A control cabinet hangs on the side wall of a welding turntable, and this part forms its back and both sides. A second piece, 1.5 mm thick with 1.5 mm inside bends, brings floor, front and roof; it is 555 wide, 715 high and 215 deep outside. Measured from the middle of the back, the wall has four M6 threads on a grid 400 wide and 490 high, centred 25 up. A cable tube of 60 mm bore ends at 112.5 right, 302.5 down. The left side takes a mains inlet, 250 down and 110 from the wall: a 50 mm opening and four press-in M5 nuts for 6.4 mm holes on a 60 square. The right side takes a 28 mm socket, 332 down and 50 from the wall. The equipment and its plate weigh about 12 kg; spatter and dust are about. 150 a year.

Back and sides make one U with two bends, which saves two upright seams along the wall. Sheet of 1.5 mm DC01 bends cleanly at an inside radius of 1.5. It is stiff enough because the equipment hangs on four threaded posts that go through the back into the wall itself.

The U is 712 high, to slide between the other piece's floor and roof, and 213.5 deep, to end behind its front. The sides' front corners are rounded by 1.5 mm, since they sit in that piece's bends.

All openings are cut flat by laser before bending: four 6.6 holes, a 65 hole round the cable tube's bore, the 50 opening with its four nut holes, and 28.4 for the socket. Changing a connector then changes only the cutting file, with no punch to replace.

CAD program (CadQuery, mm):

```python
"""Cabinet shell."""

import cadquery as cq

SLEEVE_D = 70
SLEEVE_T = 5
CABLE_HOLE = (-330, 285)
CABINET_AT, CABINET_W, CABINET_H, CABINET_D, SHEET, SHEET_R = (-442.5, 587.5), 555, 715, 215, 1.5, 1.5
INLET_AT = (-250, 110)
INLET_HOLE = 50
INLET_SCREWS = 60
CLINCH_HOLE = 6.4
SOCKET_AT, SOCKET_HOLE = (-332, 50), 28.4  # in the right side: height from the middle of the back, distance from the wall
BACKPLATE_Y = 25
POST_GRID = (400, 490)
ENTRY_AT = (CABLE_HOLE[0] - CABINET_AT[0], CABLE_HOLE[1] - CABINET_AT[1])
CLEAR = {3: 3.4, 4: 4.5, 5: 5.5, 6: 6.6, 8: 9, 10: 11, 12: 13.5, 16: 17.5}


def corners(w, h, about=(0, 0)):
    return [(about[0] + i * w / 2, about[1] + j * h / 2) for i, j in ((-1, -1), (1, -1), (1, 1), (-1, 1))]


POST_HOLES = corners(*POST_GRID, (0, BACKPLATE_Y))
INLET_HOLES = corners(INLET_SCREWS, INLET_SCREWS)


def bent_block(w, z, r):
    """A block from z up to the front edge, with its two long back edges rounded."""
    return (
        cq.Workplane("XY", origin=(0, 0, z))
        .box(w, CABINET_H - 2 * SHEET, CABINET_D - SHEET - z, centered=(True, True, False))
        .faces("<Z")
        .edges("|Y")
        .fillet(r)
    )


back_holes = (
    cq.Workplane("XY")
    .pushPoints(POST_HOLES)
    .circle(CLEAR[6] / 2)
    .pushPoints([ENTRY_AT])
    .circle((SLEEVE_D - SLEEVE_T) / 2)
    .extrude(SHEET)
)
socket_hole = cq.Workplane("YZ", origin=(CABINET_W / 2, *SOCKET_AT)).circle(SOCKET_HOLE / 2).extrude(-SHEET)
inlet_holes = (
    cq.Workplane("YZ", origin=(-CABINET_W / 2, *INLET_AT))
    .circle(INLET_HOLE / 2)
    .pushPoints(INLET_HOLES)
    .circle(CLINCH_HOLE / 2)
    .extrude(SHEET)
)

shell = (
    bent_block(CABINET_W, 0, SHEET_R + SHEET)
    .cut(bent_block(CABINET_W - 2 * SHEET, SHEET, SHEET_R))
    .faces(">Z")
    .edges("|X")
    .fillet(SHEET_R)
    .cut(back_holes)
    .cut(socket_hole)
    .cut(inlet_holes)
)

result = shell
```
